- A belt drive on the left of a robot's lower arm needs a cover that completes the arm's shape and comes off for belt changes.
- Datum: the arm's lower joint axis at the middle plane; x forward, y left, z up the arm.
- Arm surface, as z: rear x, front x, half width, corner radius. 135: −91, 27, 73, 28. 170: −89, 27, 92, 32. 220: −84, 34, 95, 30. 290: −69, 56, 95, 24. 340: −63, 63, 94, 22. Above, a half turn of 63 radius.
- Seat: y = 71, bounded below by a step of 145 radius round (−31, 285).
- M3 threads, as (x, z): (±49, 340), (39, 270), (−63, 270), (17, 207), (−73, 207).
- Running pulleys at (0, 340) and (−31, 178); their shafts end at y = 85. The belt's back turns round them at 18.7 radius, and its outer edge runs at y = 82.5.
- Indoors, IP40.
- 1,500 a year.

The cover has to follow a surface that swells and narrows along the arm, which rules out bent sheet. Pressure die casting in A380 gives that shape with a thin wall, and the volume pays for the die.

I take the arm's surface beyond the seat and hollow it to 2.5 mm. At its deepest the shell is 24 mm. The shaft ends stay more than 4 mm from the inside; the belt comes closest at its lower turn, with about 2 mm. The lower edge keeps 0.7 mm from the arm's step.

Six M3 screws hold the long rim down. Four are 16 mm long, with heads 10.5 mm above the seat. The two at the rear, at x = −63 and −73, are 12 mm long and sit at 6.5 mm. Each head lies in a notch that opens outward, so a key reaches it with the arm assembled, and taking out six screws bares the whole belt. The shell leaves the die along y and is painted.

The model, in CadQuery:

```python
"""Left arm cover. Its origin lies on the seat, at (0, 71, 0) of the brief's datum: x forward, y down the arm, z out to the left."""

import math
import cadquery as cq

ARM = 340
ARM_ROWS = [(0, -68, 68, 60, 9), (25, -75, 63, 60, 9), (50, -84, 48, 60, 11), (75, -89, 35, 60, 14), (102, -91, 29, 61, 19),
            (135, -91, 27, 73, 28), (170, -89, 27, 92, 32), (220, -84, 34, 95, 30), (290, -69, 56, 95, 24), (ARM, -63, 63, 94, 22)]
CROWN = 5  # degrees by which a flank has turned where its corner begins
COVER_WALL = 2.5
J3_PCD, J3_LENGTH = 98, 56
J3_OUT_Y = 15
J3_MOTOR_X = -31
COVER_CLEARANCE, COVER_THREAD, COVER_GAP = 3.4, 5.5, 0.7
SEAM_Y = J3_OUT_Y + J3_LENGTH
SCREWS = [  # x, y, angle, length
    (J3_PCD / 2, -ARM, 0, 16), (-J3_PCD / 2, -ARM, 180, 16), (39, -270, 15, 16), (-63, -270, 190, 12),
    (17, -207, 5, 16), (-73, -207, 185, 12)]


def section(row):
    """Four crowned flanks joined by four corner arcs."""
    s, low, high, half, r = row
    a, mid, deep = math.radians(CROWN), (low + high) / 2, (high - low) / 2
    p = math.tan(a / 2)
    cu = (deep - r - p * (half - r)) / (1 - p * p)
    cy = half - r - p * cu
    corner = [(cu + r * math.cos(t), cy + r * math.sin(t)) for t in (a, math.pi / 4, math.pi / 2 - a)]
    side = [*corner, (0, half), *[(-u, y) for u, y in corner[::-1]], (-deep, 0)]
    points = [cq.Vector(mid + k * u, k * y, s) for k in (1, -1) for u, y in side]
    return cq.Wire.assembleEdges(
        [cq.Edge.makeThreePointArc(points[i], points[i + 1], points[(i + 2) % 16]) for i in range(0, 16, 2)])


def row_at(rows, s):
    """The row at station s, on curves that pass through the given rows without overshooting."""
    rates = [[(v - u) / (b[0] - a[0]) for u, v in zip(a, b)] for a, b in zip(rows, rows[1:])]
    slopes = [[1, 0, 0, 0, 0],
              *([2 * p * q / (p + q) if p * q > 0 else 0 for p, q in zip(a, b)] for a, b in zip(rates, rates[1:])),
              [1, 0, 0, 0, 0]]
    k = max(i for i, row in enumerate(rows[:-1]) if row[0] <= s)
    h = rows[k + 1][0] - rows[k][0]
    t = (s - rows[k][0]) / h
    return [(1 + 2 * t) * (1 - t) ** 2 * a + t * (1 - t) ** 2 * h * p + t * t * (3 - 2 * t) * b + t * t * (t - 1) * h * q
            for a, b, p, q in zip(rows[k], rows[k + 1], slopes[k], slopes[k + 1])]


def skin(wall=0, step=19):
    """A loft through the rows, a wall inside them, in the frame of the seam; both ends close in a half turn of their section."""
    count = round(ARM / step)
    even = [row_at(ARM_ROWS, ARM * i / count) for i in range(count + 1)]
    inset = []
    for i, (s, low, high, half, r) in enumerate(even):
        a, b = (even[i - 1], even[i + 1]) if 0 < i < count else (even[i], [s + 1, *even[i][1:]])
        w = [wall * math.hypot(1, (b[k] - a[k]) / (b[0] - a[0])) for k in (1, 2, 3)]
        inset.append((s, low + w[0], high - w[1], half - w[2], r - max(w)))
    solid = cq.Workplane(obj=cq.Solid.makeLoft([section(row) for row in inset]))
    for end, turn in ((0, 1), (-1, -1)):
        s, low, high = inset[end][:3]
        centre = cq.Vector((low + high) / 2, 0, s)
        front = cq.Solid.makeBox(200, 200, 2, centre + cq.Vector(0, -100, -1))
        half = cq.Face.makeFromWires(section(inset[end])).intersect(front).Faces()[0]
        barrel = cq.Solid.revolve(half, 180.0, centre, centre + cq.Vector(0, turn, 0))
        solid = solid.union(cq.Workplane(obj=barrel))
    return solid.rotate((0, 0, 0), (1, 0, 0), 90).translate((0, 0, -SEAM_Y))


def flared_slot(length, width, x, z0, z1, draft):
    """A slot drawn up from z0 to z1, widening by its draft."""
    wider = 2 * (z1 - z0) * math.tan(math.radians(draft))
    return (
        cq.Workplane("XY", origin=(x, 0, z0))
        .slot2D(length, width)
        .workplane(offset=z1 - z0)
        .slot2D(length + wider, width + wider)
        .loft(ruled=True)
    )


def flared_rod(d, x, y, z0, z1, draft):
    """A round drawn up from z0 to z1, widening by its draft."""
    r = d / 2
    return cq.Workplane(obj=cq.Solid.makeCone(
        r, r + (z1 - z0) * math.tan(math.radians(draft)), z1 - z0, cq.Vector(x, y, z0), cq.Vector(0, 0, 1)))


# the zone that the cover takes, the room inside it, and the notches for its screws
zone = flared_rod(290 - 2 * COVER_GAP, J3_MOTOR_X, -285, 0, 50, 0.75)
room = skin(COVER_WALL)
notches = []
for x, y, angle, length in SCREWS:
    seat = length - COVER_THREAD
    boss = flared_slot(30, 9, 10.5, -1, 45, 0.75)
    notch = flared_slot(30, 6.2, 11.9, seat, 48, 1).union(flared_rod(COVER_CLEARANCE, 0, 0, -1, seat + 1, 0.6))
    room = room.cut(boss.rotate((0, 0, 0), (0, 0, 1), angle).translate((x, y, 0)))
    notches.append(notch.rotate((0, 0, 0), (0, 0, 1), angle).translate((x, y, 0)))

shell = skin().intersect(zone).cut(room)
for notch in notches:
    shell = shell.cut(notch)

result = shell
```
